This floor ties together two girders 158 mm apart and 3 mm thick, which may be slotted, and carries a drone's equipment. Datum: centreline, midway between the cross tubes; x left, y aft, in mm.

- Girders start at y -835. The floor runs on into the nose, 140 wide at most, to a web at -1030, and aft to a web at 678.
- Cylinder cradles, 100 wide, rise through it at y -566 and -345. Straps 25 wide pass down at x ±70, y -530 and -385.
- M4: battery tray (±58, -952); servo seat (0, -820), (0, -750), (0, -704); fuse (38, -808), (38, -748); fuel cell x -52 and 38, y 394 and 666.
- M3: board (±54, 186), (±54, 274).
- A 6 mm pipe at (30, -222) needs steadying.
- Stuck on top, width by length, on the centreline: receivers 34 x 20 at y -150 and 72 x 46 at -105, radio 100 x 64 at 72, servo regulator 55 x 40 at 158. Four pads 20 x 14 at (±40, 302) and (±40, 366) carry the flight controller.
- Leads pass down to the belly at (±30, -66) and (±30, 122).
- Frames and webs 3 thick are also glued underneath, their front faces at y -835, -768, -692, -493, -140, -42.5, 39.5, 138 and 379.

The seat's end bolts pull 390 N, which blocks underneath pass to the frames. The fuel cell weighs 2.5 kg; allow 3 g. 60 a year.

A flat sheet with many openings is laser work, and 3 mm plywood is light and glues well to the girders. The floor is 1735 mm long. Between the girders it is 157.8 wide, 0.1 clear on each side, and it narrows to 140 in the nose. Nine tabs a side, each 30 long, pass into the girders' slots, so the floor locates itself before the glue sets.

Most of the middle is cut away to save weight. The two windows at the cradles are 104 wide, which lets the 100 mm cradles through. At the straps the edge is notched back to x 70, so each strap drops straight down. The strip left between notch and window is 18 wide.

Material stays round every bolt. M4 holes are 4.5 and M3 holes 3.4. The pipe passes a 7 mm hole, which steadies it without gripping.

The model, in build123d:

```python
"""Floor."""

from build123d import *

NOSE_SEAM = -835
RELIEF_AT = (30, -222)
PLY = 3
FLOOR_HALF = 70
FLOOR_FROM = -1045
FLOOR_TO = 690
FLOOR_WINDOWS = [(-1020, -862, 45), (-680, -502, 52), (-484, -275, 52), (-260, -231, 52), (-213, -172, 52), (-78, 34, 52), (52, 92, 36), (108, 134, 52), (196, 264, 60), (314, 354, 60), (410, 650, 60)]  # from, to, half width
FLOOR_PORTS = [(0, -105, 52, 28), (38, -156, 28, 20), (0, 158, 36, 24), (43, 161, 18, 32), (0, 289, 52, 34), (0, 394, 56, 18), (0, 666, 56, 18)]  # smaller windows: x to either side, y, width, length
FLOOR_TABS, FLOOR_TAB_L = (-730, -630, -440, -290, -90, 90, 230, 450, 610), 30
GIRDER_X = 79
SEAT_X = -18
SEAT_BOLTS = (-820, -750, -704)
STRAP_YS = (-530, -385)
STRAP_W = 25
RELIEF_D = 6
STACK_Y = 530
STACK_X = -7
STACK_FEET = (45, 136)
BATTERY_Y = -952
TRAY_SLOT_X = 58
POWER_Y = 230
POWER_HOLES = (54, 44)
FUSE_AT = (38, -778)
FUSE_HOLES = 30
BOTH = (1, -1)


def corners(x, y):
    return [(a * x, b * y) for a in BOTH for b in BOTH]


def flat(sketch, thickness):
    with BuildPart() as part:
        extrude(sketch, thickness, dir=(0, 0, 1))
    return part.part


STACK_MOUNTS = [(STACK_X + x, STACK_Y + y) for x, y in corners(*STACK_FEET)]
SEAT_BOLT_X = SEAT_X + 18
FUSE_BOLTS = [(FUSE_AT[0], FUSE_AT[1] + way * FUSE_HOLES) for way in BOTH]

with BuildSketch() as sketch:
    with Locations((0, (FLOOR_FROM + FLOOR_TO) / 2)):
        RectangleRounded(2 * FLOOR_HALF, FLOOR_TO - FLOOR_FROM, 2)
    with Locations((0, (NOSE_SEAM + FLOOR_TO) / 2)):
        Rectangle(2 * GIRDER_X - 0.2, FLOOR_TO - NOSE_SEAM)
    with Locations([(0, y) for y in FLOOR_TABS]):
        Rectangle(2 * (GIRDER_X + PLY) - 0.2, FLOOR_TAB_L)
    with Locations([(side * (FLOOR_HALF + 10), y) for side in BOTH for y in STRAP_YS]):
        RectangleRounded(20, STRAP_W + 5, 2, mode=Mode.SUBTRACT)
    for first, last, half in FLOOR_WINDOWS:
        with Locations((0, (first + last) / 2)):
            RectangleRounded(2 * half, last - first, 10, mode=Mode.SUBTRACT)
    for x, y, *size in FLOOR_PORTS:
        with Locations((x, y), (-x, y)):
            RectangleRounded(*size, 6, mode=Mode.SUBTRACT)
    with Locations((-40, FUSE_AT[1])):  # beside the servo seat
        RectangleRounded(44, 150, 10, mode=Mode.SUBTRACT)
    with Locations(STACK_MOUNTS + FUSE_BOLTS + [(SEAT_BOLT_X, y) for y in SEAT_BOLTS] + [(side * TRAY_SLOT_X, BATTERY_Y) for side in BOTH]):
        Circle(2.25, mode=Mode.SUBTRACT)
    with Locations([(x, POWER_Y + y) for x, y in corners(*POWER_HOLES)]):
        Circle(1.7, mode=Mode.SUBTRACT)
    with Locations(RELIEF_AT):  # steadies the relief pipe
        Circle(RELIEF_D / 2 + 0.5, mode=Mode.SUBTRACT)

result = flat(sketch.sketch, PLY)
```
